People work next to this robot arm, so the open end of its shoulder joint needs a cover without sharp edges, to IP54. The housing's end is 165 mm in diameter, with a 159 mm bore 5 mm deep; a recess of 160.9 mm near its mouth takes an O-ring of 1.5 mm cord. Measured outward from the end face, three pillars with M3 threads stop at 7.6 mm, on a 106 mm circle, and wires bow up to about 13 mm. The cover must come off for service and look the same on every arm. The arm has two such joints, which makes 400 covers a year.

A light, drafted shell with screw wells, 400 times a year and always alike, suits injection moulding in PC-ABS, which is tough against knocks. Nothing is undercut, so a plain two-part mould without slides is enough.

The cover is 18 mm high with a 2 mm top, which leaves 16 mm inside for the wires. It tapers from 165 to 140 mm, and a 6 mm radius rounds its edge.

A lip of 158.5 mm reaches 3 mm into the bore. The gap to the recess is 1.2 mm, so the O-ring is squeezed by a fifth, and radially. The screws then only hold the cover on and carry no sealing force, which plastic would slowly yield to.

Three wells end in 2 mm floors that rest on the pillars. They widen from 6.2 to 6.8 mm for draft, and hide the heads of M3 screws with seals under them.

CAD program (build123d, mm):

```python
"""Shoulder cap."""

from dataclasses import dataclass
from build123d import *

GAP = 1  # between two housings that turn on each other
BOARD_T = 1.6
CAP_WALL = 2
RING_W = 3
CLIP_END = 4
BEARING_CLIP_ROOM = 2
PILLAR_ANGLE = 60


@dataclass(frozen=True)
class JointSize:
    """One size of joint module. Z runs from the output face to the cap, and the branch to the next link along +X."""

    name: str
    neck_d: float  # barrel at the output, and the branch
    belly_d: float
    tail_d: float
    front: float  # output face to the branch's axis
    length: float
    branch: float  # barrel's axis to the branch's mouth
    blend: float
    register: float  # length of the turned band at the output, on which the housing is chucked for its gear and motor seats
    cap: tuple  # height, diameter at the top, edge radius
    socket: tuple  # diameter, depth
    link_screws: tuple  # thread, length, count, distance from the mouth
    output: tuple  # output flange: recess diameter, web
    roller: tuple  # crossed roller bearing: bore, race, outside, width
    case_screws: tuple  # thread, circle and length: 8 in the roller bearing's outer ring
    spline_screws: tuple  # 16 in the circular spline
    hub_screws: tuple  # 6 in the inner ring
    cup_screws: tuple  # 8 in the flexspline, grade 12.9; their friction carries 1.4 times the peak torque or more
    cup: tuple  # flexspline: boss diameter, boss height, cup diameter
    spline: tuple  # circular spline: outside, from z, to z
    shaft: tuple  # motor shaft: journal, bore, rotor seat
    clip: tuple  # DIN 471 circlip: groove, thickness
    bearing: tuple  # inner ring's outside, inside of the outer ring with its shields, outside, width
    seal: tuple  # outside, width
    motor: tuple  # outside, bore, stack, end windings
    posts: tuple  # 3 on the stator: thread, circle, diameter, screw length
    rear: tuple  # rear bore, flange thickness, screw thread, screw length
    tube: tuple  # output shaft: outside, journals, bore
    brake: tuple  # outside, height, screw circle, screw length
    ring_d: float  # encoder rings
    board: tuple  # diameter, pillar circle, lower pillar, upper pillar
    lead_r: float  # where the motor's leads come up
    leads: tuple  # their AWG size, their current at the motor's rated torque, and their hole
    ratio: int
    torque: tuple  # N m: the motor's rated torque through the gear at 75 %, and the gear's repeated peak
    speed: int  # the rated torque holds to 55 % of it; above that the drive weakens the field, and the power stays

    roller_end = property(lambda j: GAP + j.roller[3])
    front_bearing = property(lambda j: j.spline[2] + j.seal[1] + 1 + BEARING_CLIP_ROOM * (j.kind == "Large"))
    stack_from = property(lambda j: j.front_bearing + j.bearing[3] + 1)
    stack_to = property(lambda j: j.stack_from + j.motor[2])
    front_flange_to = property(lambda j: j.stack_from - j.motor[3] - 1)
    front_rim_to = property(lambda j: j.front_flange_to - j.spline_screws[0])
    rear_bearing = property(lambda j: j.stack_to + 1)
    rear_from = property(lambda j: j.stack_to + j.motor[3] + 2)
    rear_to = property(lambda j: j.rear_from + j.rear[1])
    brake_to = property(lambda j: j.rear_to + j.brake[1])
    wave_from = property(lambda j: j.spline[1] + 2)
    shaft_from = property(lambda j: j.wave_from - CLIP_END)
    pilot_to = property(lambda j: j.roller_end + 5)
    shaft_to = property(lambda j: j.brake_to + 1 + RING_W)
    tube_to = property(lambda j: j.shaft_to + 1 + RING_W)
    board_z = property(lambda j: j.rear_to + j.board[2])
    pillar_top = property(lambda j: j.board_z + BOARD_T + j.board[3])
    cap_seat = property(lambda j: j.tail_d - 6)
    cap_lip = property(lambda j: j.cap_seat - 0.5)
    room_d = property(lambda j: j.socket[0] - 8)
    kind = property(lambda j: "Small" if j.shaft[0] == 20 else "Large")  # shoulder and elbow share their large parts


SHOULDER = JointSize(
    "Shoulder", neck_d=160, belly_d=170, tail_d=165, front=109, length=202, branch=108, blend=6, register=20, cap=(18, 140, 6),
    socket=(144, 22), link_screws=(6, 20, 12, 11), output=(118, 10), roller=(32, 116, 146, 24),
    case_screws=(6, 132, 30), spline_screws=(6, 128, 40), hub_screws=(8, 96, 25), cup_screws=(10, 56, 45),
    cup=(72, 14, 115), spline=(140, 58, 82),
    shaft=(30, 23, 35), clip=(27.6, 1.5), bearing=(35.4, 35.9, 47, 9), seal=(42, 5), motor=(142, 88, 28, 6), posts=(4, 132, 8, 16), rear=(156, 7, 3, 12),
    tube=(22, 20, 16), brake=(90, 22, 81, 25), ring_d=38, board=(120, 106, 28, 37), lead_r=51, leads=(12, 23, 16), ratio=160, torque=(815, 1147), speed=120)
CLEARANCE = {2.5: 2.9, 3: 3.4, 4: 4.5, 5: 5.5, 6: 6.6, 8: 9, 10: 11, 12: 13.5, 16: 17.5}
ON_PLANE = (Align.CENTER, Align.CENTER, Align.MIN)
FACING = {"+Z": Rot(0, 0, 0), "-Z": Rot(180, 0, 0), "+X": Rot(0, 90, 0), "-X": Rot(0, -90, 0), "+Y": Rot(-90, 0, 0), "-Y": Rot(90, 0, 0)}


def circle(diameter, count, z, facing="+Z", start=0):
    return [Rot(0, 0, start + 360 * k / count) * Pos(diameter / 2, 0, z) * FACING[facing] for k in range(count)]


def section(*corners):
    """Half the section of a turned piece, through corners (diameter, z), or (diameter, z, chamfer); a negative chamfer is a radius."""
    with BuildSketch(Plane.XZ) as half:
        with BuildLine():
            Polyline([(c[0] / 2, c[1]) for c in corners], close=True)
        make_face()
        for d, z, size in (c for c in corners if len(c) == 3):
            corner = half.vertices().sort_by_distance((d / 2, z, 0))[0]
            chamfer(corner, size) if size > 0 else fillet(corner, -size)
    return half.sketch


def turn(*corners, mode=Mode.ADD):
    revolve(section(*corners), Axis.Z, mode=mode)


def boss(spots, d, height, mode=Mode.ADD):
    with Locations(*spots):
        Cylinder(d / 2, height, align=ON_PLANE, mode=mode)


def pillar_spots(j, z):
    return circle(j.board[1], 3, z, start=PILLAR_ANGLE)


def cap_outside(j):
    """The cap as a full body with its three screw wells; its rim stands on z = 0."""
    height, top_d, edge = j.cap
    floor = j.pillar_top - j.length + CAP_WALL
    with BuildPart() as body:
        turn((0, 0), (j.tail_d, 0), (j.tail_d, 1.5), (top_d, height, -edge), (0, height))
        with Locations(*pillar_spots(j, floor)):
            Cone(3.1, 3.4, height - floor, align=ON_PLANE, mode=Mode.SUBTRACT)
    return body.part


j = SHOULDER

height, top_d, edge = j.cap
lip, roof, seat = j.cap_lip, height - CAP_WALL, j.pillar_top - j.length
with BuildPart() as cap:
    add(cap_outside(j))
    turn((0, -3), (lip - 0.2, -3), (lip, 0), (0, 0))
    with BuildPart(mode=Mode.SUBTRACT):
        turn((0, -3), (lip - 3.2, -3), (lip - 3.3, 2), (min(top_d - 2, lip - 3.7), roof, CAP_WALL - edge + 0.5), (0, roof))
        with Locations(*pillar_spots(j, seat)):
            Cone(4.6, 4.9, roof - seat, align=ON_PLANE, mode=Mode.SUBTRACT)
    boss(pillar_spots(j, seat), CLEARANCE[3], CAP_WALL, Mode.SUBTRACT)

result = cap.part
```
